A servo reads its output angle from a potentiometer. This small piece joins the potentiometer's shaft to the output gear. Any play in it becomes a position error. Depths are from the mouth of the gear's socket.

- Socket: hexagon, 4.8 mm across flats, 2.4 mm deep. One corner is cut off by a flat 1.8 mm from the axis.
- Shaft: 3.0 mm, with a flat 0.8 mm from its axis, on the same side as the socket's flat. It reaches 2.1 mm deep.
- Lead-ins: the socket's mouth and the shaft's end are each chamfered 0.3 mm, so the key needs none.
- Gear, key and shaft may go together at one angle only.
- It is pushed into the gear first. The gear is then pushed onto the shaft by hand.
- Torque: only the potentiometer's friction.
- Sizes of all three parts scatter by a few hundredths.
- Yearly need: 50,000.

Clearance is needed for assembly, but 0.05 mm a side in this hexagon would let the key turn about 2° each way. So the key is moulded with that clearance and has small crush ribs to take it up: four outside and four inside, each 0.04 mm tight. Two of the inner ribs bear on the shaft's flat.

PA6 suits it, since it is tough enough for the ribs to yield without cracking, and the torque is tiny.

The outside is a hexagon with one corner cut off, and the bore has one flat on the same side, so the three parts fit at one angle. The section is the same over the whole 2.2 mm and symmetrical about the line through the middle of both flats, so the key works either way up and needs no sorting. The corner opposite the flat is trimmed to 2.3 mm from the axis, which keeps the gate's mark clear of the socket.

The part in CadQuery (millimetres):

```python
"""Drive key. One flat outside and one inside: it fits the gear and the potentiometer at one angle only, either way up."""

import math
import cadquery as cq

CRUSH_D = 0.6
CRUSH = 0.04
KEY_AF = 4.8
KEY_FLAT = 1.8
KEY_L = 2.2
KEY_PLAY = 0.1
KEY_RIB_PITCH, KEY_RIB_ANGLE, KEY_GATE_FLAT = 1.5, 125, 2.3  # the gate's vestige stands clear on a flat of its own
POT_SHAFT_D = 3.0
POT_FLAT = 0.8


def polar(radius, angle):
    return radius * math.cos(angle), radius * math.sin(angle)


def flatted(d, flat, hexagon=False):
    """A round bar, or a hexagonal one of d across flats, cut off toward +x this far from its centre."""
    outline = cq.Workplane("XY")
    if hexagon:
        corner = d / 2 / math.cos(math.pi / 6)
        outline = outline.polyline([polar(corner, i * math.pi / 3) for i in range(6)]).close()
    else:
        outline = outline.circle(d / 2)
    beyond = cq.Workplane("XY").center(flat + d / 2, 0).rect(d, d).extrude(KEY_L)
    return outline.extrude(KEY_L).cut(beyond)


key = (
    flatted(KEY_AF - KEY_PLAY, KEY_FLAT - KEY_PLAY / 2, hexagon=True)
    .intersect(cq.Workplane("XY").rect(2 * KEY_GATE_FLAT, KEY_AF).extrude(KEY_L))
    .cut(flatted(POT_SHAFT_D + KEY_PLAY, POT_FLAT + KEY_PLAY / 2))
)

# Four crush ribs outside and four inside keep all play out of the feedback
sunk = CRUSH_D / 2 - CRUSH
outer_ribs = (
    cq.Workplane("XY")
    .rarray(KEY_RIB_PITCH, KEY_AF - 2 * sunk, 2, 2)
    .circle(CRUSH_D / 2)
    .extrude(KEY_L)
)
inner_points = []
for side in (-1, 1):
    inner_points.append((POT_FLAT + sunk, side * KEY_RIB_PITCH / 2))
    inner_points.append(polar(POT_SHAFT_D / 2 + sunk, math.radians(side * KEY_RIB_ANGLE)))
inner_ribs = cq.Workplane("XY").pushPoints(inner_points).circle(CRUSH_D / 2).extrude(KEY_L)

result = key.union(outer_ribs).union(inner_ribs)
```
